A robot's turret is set to zero with a gauge pin. Before the pin will enter, the fitter has to see roughly where zero is. This part is the fixed mark on the base.
- It sits on the front of a painted drum, on a wall that is nearly upright and about 145 mm in radius.
- Two M4 tapped holes lie one above the other, 9 mm apart. The lower one is the datum.
- A pointer 12 mm wide passes 36 mm in front of the mark. It reaches from 22 mm below the datum to 2 mm above it.
- The mark must lie on the holes' centre line, within the pointer's height.
- No load; workshop dust and splashes.
- 400 a year.

Only the eye uses this mark, since the pin sets the real zero. A laser-cut plate of 3 mm aluminium sheet is accurate enough and needs no further cutting. It is 32 × 42 mm with 2 mm corners.

The mark is a V notch in the lower edge, 6 mm wide and 3 mm deep. That edge lies 8 mm below the lower screw, well within the pointer's height. A notch stays visible after painting, where a printed line would need masking. Its tip keeps about 1 mm clear of the button head above it. At zero the pointer, twice as wide, hides the notch from anyone straight in front. The fitter then centres the pointer on the plate, which shows nearly 10 mm at each side of it.

Both screw holes are on the notch's centre line. Two screws stop the plate from turning, which a single one wouldn't.

CAD program (build123d, mm):

```python
"""Zero plate. The origin is the middle of its back, and y is up; the lower hole, which is the datum, lies at y = -13."""

import math
from typing import NamedTuple
from build123d import *

DOWN = (Align.CENTER, Align.CENTER, Align.MAX)


def tan(angle):
    return math.tan(math.radians(angle))


def ahead(x, y=0, z=0):
    """A frame that looks forward; its x and y are the link's y and z."""
    return Plane((x, y, z), x_dir=(0, 1, 0), z_dir=(1, 0, 0)).location


def spots(frame, points, turn=Rot()):
    return [frame * Pos(*point) * turn for point in points]


PITCH = {3: 0.5, 4: 0.7, 5: 0.8, 6: 1, 8: 1.25, 10: 1.5, 12: 1.75}
CLEAR = {3: 3.4, 4: 4.5, 5: 5.5, 6: 6.6, 8: 9, 10: 11, 12: 13.5}
SINK = {3: 6, 4: 8, 5: 9.5, 6: 11, 8: 14, 10: 17, 12: 20}


class Screws(NamedTuple):
    """A set of screws. Each place lies on the tapped face and looks out of it; grip is what they clamp."""

    d: int
    length: float
    grip: float
    places: list
    through: float = 0  # the wall's thickness, where the thread runs right through it
    standard: str = "ISO4762"
    washer: tuple = (0, 0, 0)  # bore, outside and thickness; it counts in the grip

    @property
    def seat(self):
        return self.grip - self.washer[2]

    @property
    def sink(self):
        return max(SINK[self.d], self.washer[1] + 0.5)

    @property
    def thread(self):
        return self.through or math.ceil(self.length - self.grip + 1.5 * PITCH[self.d])

    @property
    def drilled(self):
        return self.through or self.thread + math.ceil(2.5 * PITCH[self.d])

    def within(self, frame):
        return self._replace(places=[frame.inverse() * place for place in self.places])


DRAFT = 1.2
BASE_PARTING = 22
BASE_R = 149


def on_drum(angle, z, lean=DRAFT):
    """A frame on the drum's wall that looks out; its y is up."""
    return Rot(0, 0, angle) * ahead(BASE_R - (z - BASE_PARTING) * tan(DRAFT), 0, z) * Rot(-lean, 0, 0)


ZERO_PLATE, ZERO_PLATE_SIZE, ZERO_PLATE_T, ZERO_NOTCH = on_drum(0, 219), (32, 42), 3, 3  # faces the J1 pointer
ZERO_PLATE_SCREWS = Screws(4, 10, ZERO_PLATE_T, spots(ZERO_PLATE, [(0, -13), (0, -4)]), standard="ISO7380")


def bore(places, d, depth, lead=0):
    """A round hole from each place down; lead chamfers its mouth."""
    with Locations(*places):
        Cylinder(d / 2, depth, align=DOWN, mode=Mode.SUBTRACT)
        if lead:
            Cone(d / 2, d / 2 + lead, lead, align=DOWN, mode=Mode.SUBTRACT)


def lifted(places, height):
    return [place * Pos(0, 0, height) for place in places]


def drill(screws, sunk=0):
    """The clearance holes of a set of screws, with counterbores that reach so far above the heads' seats."""
    bore(lifted(screws.places, screws.seat + 0.5), CLEAR[screws.d], screws.seat + 1)
    if sunk:
        bore(lifted(screws.places, screws.seat + sunk), screws.sink, sunk)


with BuildPart() as plate:
    with BuildSketch():
        RectangleRounded(*ZERO_PLATE_SIZE, 2)
        with Locations((0, -ZERO_PLATE_SIZE[1] / 2)):
            RegularPolygon(ZERO_NOTCH, 4, mode=Mode.SUBTRACT)
    extrude(amount=ZERO_PLATE_T)
    drill(ZERO_PLATE_SCREWS.within(ZERO_PLATE))

result = plate.part
```
